- Job: the beam of a robot's vacuum gripper. It carries 18 suction stems and is itself the vacuum vessel, at up to -72 kPa.
- Datum: middle of the underside, at one end.
- Stems: G1/8, three rows at 0 and ±43 mm; in each row at 15, 58, 101, 144, 187 and 230 mm along. Each has a 16 mm hexagon face, an O-ring 9.5 x 1.5 and a threaded end 8 mm long, and pulls up to 32 N.
- Inside: an air unit up to 50 wide and 32 high slides in from one end, centred 25 mm up.
- Top: two nut bars, 65 x 16 x 8 mm, slide lengthwise at ±47 mm. Their M8 screws reach up to 12.5 mm below the top. Pull: up to 500 N a screw.
- Ends, 240 mm apart: sealed covers, each with four M5 screws at ±60.5 mm, 7 and 36 mm up, and two 3 mm dowels at ±59 mm, 43 mm up. The covers can link separate chambers.
- Sides: hose and sensor clips.
- 500 a year.

Nearly everything here runs lengthwise, so I extrude it in 6063-T6, saw it to length and machine only the ends and the stem ports. The section is 130 x 50 mm.

Floor and roof are 3 mm. Two 2 mm webs split the inside into three chambers and hold the floor at a 72 mm span: 6 x (0.072 x 72²/12)/3² = 21 MPa at full vacuum.

A 3 mm floor is too thin for a pipe thread, so a rib over each row of stems thickens it to 8 mm. Each port gets a 19 mm spot face, 0.3 deep, and a 1.2 mm deep seat that squeezes the 1.5 mm O-ring by a fifth, however flat the extrusion is.

The top slots open 10.5 mm wide between lips 2 mm thick. A trough below the bars takes the slot to 13 mm deep, clear of the screw tips. A groove in each flank takes the clips. The M5 channels are extruded at tapping size.

CAD program (CadQuery, mm):

```python
"""Body. From the datum, x runs across it, y up and z along it."""

import math
import cadquery as cq

M5 = (5, 0.8, 4.2)
G18 = (9.728, 0.907, 8.8)
LEAD, THREAD_LEAD = 0.4, 0.2  # lead-in chamfers of bores and spigots, and of tapped holes
GLAND_DEPTH = 1.2
DOWEL_SLIP = 3.1
DOWEL_DRILL = 6.5
CAP_DOWELS = [(side * 59, 43) for side in (-1, 1)]
WIDTH, HEIGHT, BODY_L = 130, 50, 240
TOP_W, FLANK_H, FLANK_R = 122, 30, 52  # the flanks stand upright, then curve in to the top
TOP_R, FOOT_R, EDGE_R = 1, 0.6, 0.5
SLOT_PITCH, SLOT_OPEN, SLOT_LIP = 94, 10.5, 2
SLOT_W, SLOT_H = 17, 8.5  # chamber of the top slots
TROUGH_W, TROUGH_DEEP = 13, 2.5  # room under the nut bars for the tips of the M8 screws
GROOVE_AT, GROOVE_OPEN, GROOVE_LIP = 22, 8, 2
GROOVE_W, GROOVE_DEEP = 17, 8  # chamber of the side grooves
SKIN, WALL, WEB, RIB_W, RIB_H, ROOM_R = 3, 2.5, 2, 14, 8, 2  # floor and roof, the other outer walls, the two webs, floor ribs
ROOM_X = WIDTH / 2 - GROOVE_DEEP - WALL
SHELF_X, SHELF_Y = (SLOT_PITCH - SLOT_W) / 2 - WALL, HEIGHT - SLOT_LIP - SLOT_H - TROUGH_DEEP - WALL
CAP_SCREWS = [(side * 60.5, y) for side in (-1, 1) for y in (7, 36)]
CAP_THREAD = 13
CUP_PITCH, CUP_COLUMNS = 43, 6
CUP_ROWS = 3
STEM_SEAT_D = 13.5
SPOT_D, SPOT_DEEP = 19, 0.3  # a stem seats on a spot face, so that its O-ring's squeeze is free of the profile's flatness
PORT_CAP_T, END_CAP_T = 20, 15
LENGTH = BODY_L + PORT_CAP_T + END_CAP_T
POINT_SLOPE = math.radians(31)  # of a 118 degree drill point
POINT = math.tan(POINT_SLOPE) / 2  # its height, per diameter
END_X = END_CAP_T - LENGTH / 2
CUPS = [(CUP_PITCH * (i - (CUP_COLUMNS - 1) / 2), CUP_PITCH * (j - (CUP_ROWS - 1) / 2)) for j in range(CUP_ROWS) for i in range(CUP_COLUMNS)]
STEM_HOLES = [(y, x - END_X) for x, y in CUPS]  # across and along the body


def rounded(points):
    """A bar of the body's length, its section through corners (x, y) or (x, y, radius)."""
    section = cq.Sketch().polygon([p[:2] for p in points + points[:1]])
    for x, y, r in (p for p in points if len(p) == 3):
        section = section.reset().vertices(cq.selectors.NearestToPointSelector((x, y, 0))).fillet(r)
    return cq.Workplane("XY").placeSketch(section.reset()).extrude(BODY_L)


def both_sides(half):
    """The corners of a symmetric outline, from those of its right half."""
    return half + [(-p[0], *p[1:]) for p in reversed(half)]


def turned(points):
    """A round piece, from the corners (diameter, z) of its half section."""
    return cq.Workplane("XZ").polyline([(d / 2, z) for d, z in points]).close().revolve(360, (0, 0), (0, 1))


def drilled(d, depth, lead):
    """The room of a blind hole below z = 0, with the drill's point and its lead-in."""
    return turned([(0, 0), (d + 2 * lead, 0), (d, -lead), (d, -depth), (0, -depth - POINT * d)])


def bored(d, depth, lead):
    """The room of a flat-bottomed seat below z = 0, with its lead-in."""
    return turned([(0, 0), (d + 2 * lead, 0), (d, -lead), (d, -depth), (0, -depth)])


def at_ends(tool, points):
    """The tool at each point of both end faces, pointing into the body."""
    places = [cq.Location((x, y, z), (turn, 0, 0)) for z, turn in ((0, 180), (BODY_L, 0)) for x, y in points]
    return cq.Workplane("XY").newObject([tool.val().moved(place) for place in places])


# the outline that body and caps share
body = (
    cq.Workplane("XY")
    .moveTo(-WIDTH / 2, 0)
    .lineTo(WIDTH / 2, 0)
    .lineTo(WIDTH / 2, FLANK_H)
    .radiusArc((TOP_W / 2, HEIGHT), -FLANK_R)
    .lineTo(-TOP_W / 2, HEIGHT)
    .radiusArc((-WIDTH / 2, FLANK_H), -FLANK_R)
    .close()
    .extrude(BODY_L)
    .edges("|Z and >Y").fillet(TOP_R)
    .edges("|Z and <Y").fillet(FOOT_R)
)

# three vacuum chambers, each over the rib of a row of cups; the webs between them prop the floor against the top slots
rib, web = CUP_PITCH + RIB_W / 2, SHELF_X + WEB
room = rounded(both_sides([(RIB_W / 2, RIB_H, 1), (RIB_W / 2, SKIN, ROOM_R), (SHELF_X, SKIN, ROOM_R), (SHELF_X, HEIGHT - SKIN, ROOM_R)]))
wing = rounded([(web, RIB_H, EDGE_R), (rib, RIB_H, 1), (rib, SKIN, ROOM_R), (ROOM_X, SKIN, ROOM_R), (ROOM_X, SHELF_Y, ROOM_R), (web, SHELF_Y, ROOM_R)])
body = body.cut(room).cut(wing).cut(wing.mirror("YZ"))

# top slots for the nut bars
lip, floor = HEIGHT - SLOT_LIP, HEIGHT - SLOT_LIP - SLOT_H
slot = rounded(both_sides([(TROUGH_W / 2, floor - TROUGH_DEEP, 1), (TROUGH_W / 2, floor, EDGE_R), (SLOT_W / 2, floor, EDGE_R), (SLOT_W / 2, lip, EDGE_R),
                           (SLOT_OPEN / 2, lip, EDGE_R), (SLOT_OPEN / 2, HEIGHT, EDGE_R), (SLOT_W / 2, HEIGHT), (SLOT_W / 2, HEIGHT + 1)]))
body = body.cut(slot.translate((-SLOT_PITCH / 2, 0, 0))).cut(slot.translate((SLOT_PITCH / 2, 0, 0)))

# side grooves for sensors and hose clips
mouth = GROOVE_OPEN / 2 + 2 * EDGE_R
groove = rounded(both_sides([(GROOVE_W / 2, -GROOVE_DEEP, 1), (GROOVE_W / 2, -GROOVE_LIP, EDGE_R), (GROOVE_OPEN / 2, -GROOVE_LIP, EDGE_R),
                             (GROOVE_OPEN / 2, 0, EDGE_R), (mouth, 0), (mouth, 1)]))
groove = groove.rotate((0, 0, 0), (0, 0, 1), -90).translate((WIDTH / 2, GROOVE_AT, 0))
body = body.cut(groove).cut(groove.mirror("YZ"))

# screw channels
body = body.cut(cq.Workplane("XY").pushPoints(CAP_SCREWS).circle(M5[2] / 2).extrude(BODY_L))
body = body.cut(at_ends(bored(M5[0], CAP_THREAD, THREAD_LEAD), CAP_SCREWS))
body = body.cut(at_ends(drilled(DOWEL_SLIP, DOWEL_DRILL, LEAD), CAP_DOWELS))

# G1/8 ports of the cup stems, each with a spot face and a seat for its O-ring
for d, depth in ((G18[0], RIB_H + EDGE_R), (SPOT_D, SPOT_DEEP), (STEM_SEAT_D, SPOT_DEEP + GLAND_DEPTH)):
    body = body.cut(cq.Workplane("XZ").pushPoints(STEM_HOLES).circle(d / 2).extrude(-depth))

result = body
```
